Two of these hold the tail motor's bracket on a drone's boom, an aluminium tube of 55 mm outside diameter and 1.5 mm wall. They stand 72 mm apart. The tube must not be drilled for them, and the bracket must be adjustable in angle before tightening.

The bracket is a flat plate on the boom's left. Its inner face lies 34 mm from the boom's axis, and at each clamp it has two M4 screws, 16 mm above and 16 mm below that axis. They reach 6 mm past the plate.

The motor pushes sideways with up to 49 N, 97 mm above the boom's axis. A satellite receiver's saddle sits between the clamps, so stay within 12 mm of your own centre along the boom. 80 a year.

Thrust tries to roll the bracket round the boom: 49 × 0.097 = 4.8 N m, or 2.4 N m a clamp. At the tube's surface that is 87 N of friction, which a split ring reaches with about 100 N in its screw. One M4 has plenty to spare, and left loose it lets the bracket be turned upright.

The ring is 63 mm outside, a 4 mm wall, and 14 mm wide. On the left it grows into a block 44 mm high with a flat face at 34 mm. The threads there are 7 mm deep with a core hole to 8.75. At 16 mm off the axis 11.6 mm of metal lies behind the face, so the holes stay short of the bore.

The 3 mm slit and its lugs are on the far side, where the screw goes in from above, clear of the bracket. The outline is milled from 6061 plate, then slit, drilled and tapped in a jig, and anodised.

CAD program (FreeCAD, mm):

```python
"""Tail clamp. The boom's axis is z, y is up, and the bracket lies toward -x."""

import FreeCAD as App
import Part
from FreeCAD import Vector

BOOM_D = 55
BAND_D = 63
BAND_W = 14
PYLON_Y = 34
PYLON_SCREWS = 16
CLEAR = {3: 3.4, 4: 4.5, 5: 5.5, 6: 6.6}
PITCH = {3: 0.5, 4: 0.7, 5: 0.8, 6: 1, 8: 1.25}
X, Y, Z = Vector(1, 0, 0), Vector(0, 1, 0), Vector(0, 0, 1)


def bore(piece, mouth, out, d, depth):
    """A plain hole in the piece being built."""
    return piece.cut(Part.makeCylinder(d / 2, depth, mouth, out * -1))


def tapped(piece, mouth, out, d, depth):
    """A blind thread, with its core hole running on below it."""
    piece = bore(piece, mouth, out, d, depth)
    return bore(piece, mouth, out, d - PITCH[d], depth + 2.5 * PITCH[d])


low = -BAND_W / 2
band = Part.makeCylinder(BAND_D / 2, BAND_W, Vector(0, 0, low), Z)
pylon = Part.makeBox(PYLON_Y, 44, BAND_W, Vector(-PYLON_Y, -22, low))
ears = Part.makeBox(43, 16, BAND_W, Vector(0, -8, low))
clamp = band.multiFuse([pylon, ears]).removeSplitter()

# The inside corners, where the band meets the pylon block and the ears
hollows = [
    e for e in clamp.Edges
    if abs(e.CenterOfMass.z) < 0.1 and -PYLON_Y + 1 < e.CenterOfMass.x < 42
]
clamp = clamp.makeFillet(3.2, hollows)

clamp = clamp.cut(Part.makeCylinder(BOOM_D / 2, BAND_W + 2, Vector(0, 0, low - 1), Z))
clamp = clamp.cut(Part.makeBox(50, 3, BAND_W + 2, Vector(0, -1.5, low - 1)))

clamp = bore(clamp, Vector(38.5, 8, 0), Y, CLEAR[4], 8)
clamp = bore(clamp, Vector(38.5, 0, 0), Y, 4, 8)
for y in (PYLON_SCREWS, -PYLON_SCREWS):
    clamp = tapped(clamp, Vector(-PYLON_Y, y, 0), X * -1, 4, 7)

result = clamp
Part.show(result)
```
